Cuffs tie a patient's leg to the driven leg of a gait trainer. Each cuff hangs on a square steel rod, 12 mm, with 1 mm corners, that slides fore and aft to suit the limb. I need the piece that guides and clamps this rod.

- It stands on the flat outer side of the leg, 6061 aluminium. That side is 35 mm wide in most places and 28 mm at the shin.
- The rod's axis lies 11 mm off that face, square to the leg.
- A hand lever with an M6 stud, 14 mm long, presses on the rod from outside.
- The limb pulls along the rod's direction, but 155 mm to the inside of it. With the leg set to its shortest thigh that is 240 N steadily, and 1330 N at the drives' peak.

The rod must not turn, and is drawn right out to change a cuff. 360 a year.

A square rod needs a square hole, so the block is milled from 6061, drilled and then broached to 12.1 mm. The same alloy welds to the leg.

The block is 26 mm long along the rod. That fits the 28 mm face with 1 mm to spare on each side, so that one piece would go on in all places, but only the shin can keep this length. Along the leg it is 30 mm, which leaves 9 mm beside the hole.

The offset pull cocks the rod. Across about 17 mm of effective length, each end presses with 155 / 17 = 9 times the pull. At a friction of 0.15 the two ends hold 2.7 times the pull, so the load locks the rod and the lever only keeps it in place between steps. At 1330 N the edge pressure on the rod's 10 mm flat is 6 x 206 N m / (10 x 26²) = 183 MPa. Welding leaves the block a yield strength of about 110 MPa, so the mouths of the hole give at that load. Even evened out, the pressure would be 4 x 206 N m / (10 x 26²) = 122 MPa, so the block as drawn is too short for the peak, and the rod gains play.

On the 35 mm faces the block must become 35 mm long, with the lower edges of its ends bevelled for the weld. The edge pressure is then 6 x 206 N m / (10 x 35²) = 101 MPa, and the two ends still hold 2 times the pull. At the shin, 282 mm or more below the knee, the knee drive's peak of 160 N m pulls with 570 N at most. That is 6 x 88 N m / (10 x 26²) = 78 MPa, so 26 mm is enough there.

The block stands 26 mm high, which gives the M6 lever 9 mm of thread above the rod.

CAD program (build123d, mm):

```python
"""Leg clamp."""

import math
from build123d import *

UP = (0, 0, 1)
DOWN = (0, 0, -1)
ROD_WAY = 12.1
ROD_OUT = 11
CLAMP = (26, 30, 26)


def at(point, way=UP, x=None):
    """A place at point whose z axis points along way."""
    return Location(Plane(Vector(point), x_dir=x, z_dir=way))


def outline(corners):
    """A sketch through corners (x, y) or (x, y, radius)."""
    points, ends, edges = [Vector(*c[:2]) for c in corners], [], []
    for k, corner in enumerate(corners):
        here, radius = points[k], corner[2] if len(corner) > 2 else 0
        back, on = (points[k - 1] - here).normalized(), (points[(k + 1) % len(points)] - here).normalized()
        half = math.radians(back.get_angle(on)) / 2
        run = radius / math.tan(half)
        crown = here + (back + on).normalized() * (radius / math.sin(half) - radius) if radius else None
        ends.append((here + back * run, crown, here + on * run))
    for (start, crown, end), (following, _, _) in zip(ends, ends[1:] + ends[:1]):
        if crown is not None:
            edges.append(Edge.make_three_point_arc(start, crown, end))
        if (following - end).length > 1e-5:
            edges.append(Edge.make_line(end, following))
    return Face(Wire(edges))


def rect(x0, x1, y0, y1, r=0):
    return outline([(x0, y0, r), (x1, y0, r), (x1, y1, r), (x0, y1, r)])


def centred(w, h, r=0, x=0, y=0):
    return rect(x - w / 2, x + w / 2, y - h / 2, y + h / 2, r)


def prism(sketch, start, end, mode=Mode.ADD, plane=Plane.XY):
    extrude(plane.offset(start) * sketch, end - start, dir=plane.z_dir, mode=mode)


def rod(point, way, diameter, length, mode=Mode.ADD):
    with Locations(at(point, way)):
        Cylinder(diameter / 2, length, align=(Align.CENTER, Align.CENTER, Align.MIN), mode=mode)


def hole(point, way, diameter, depth):
    rod(point, way, diameter, depth, Mode.SUBTRACT)


def rod_clamp(height):
    """It stands on z = 0; the square rod runs through it along x, and the lever's stud bears on the rod."""
    w, _, t = CLAMP
    prism(centred(w, height, 3), 0, t)
    prism(centred(ROD_WAY, ROD_WAY, 0, 0, ROD_OUT), -w / 2, w / 2, Mode.SUBTRACT, Plane.YZ)
    hole((0, 0, t), DOWN, 6, t - ROD_OUT)


with BuildPart() as clamp:
    rod_clamp(CLAMP[1])

result = clamp.part
```
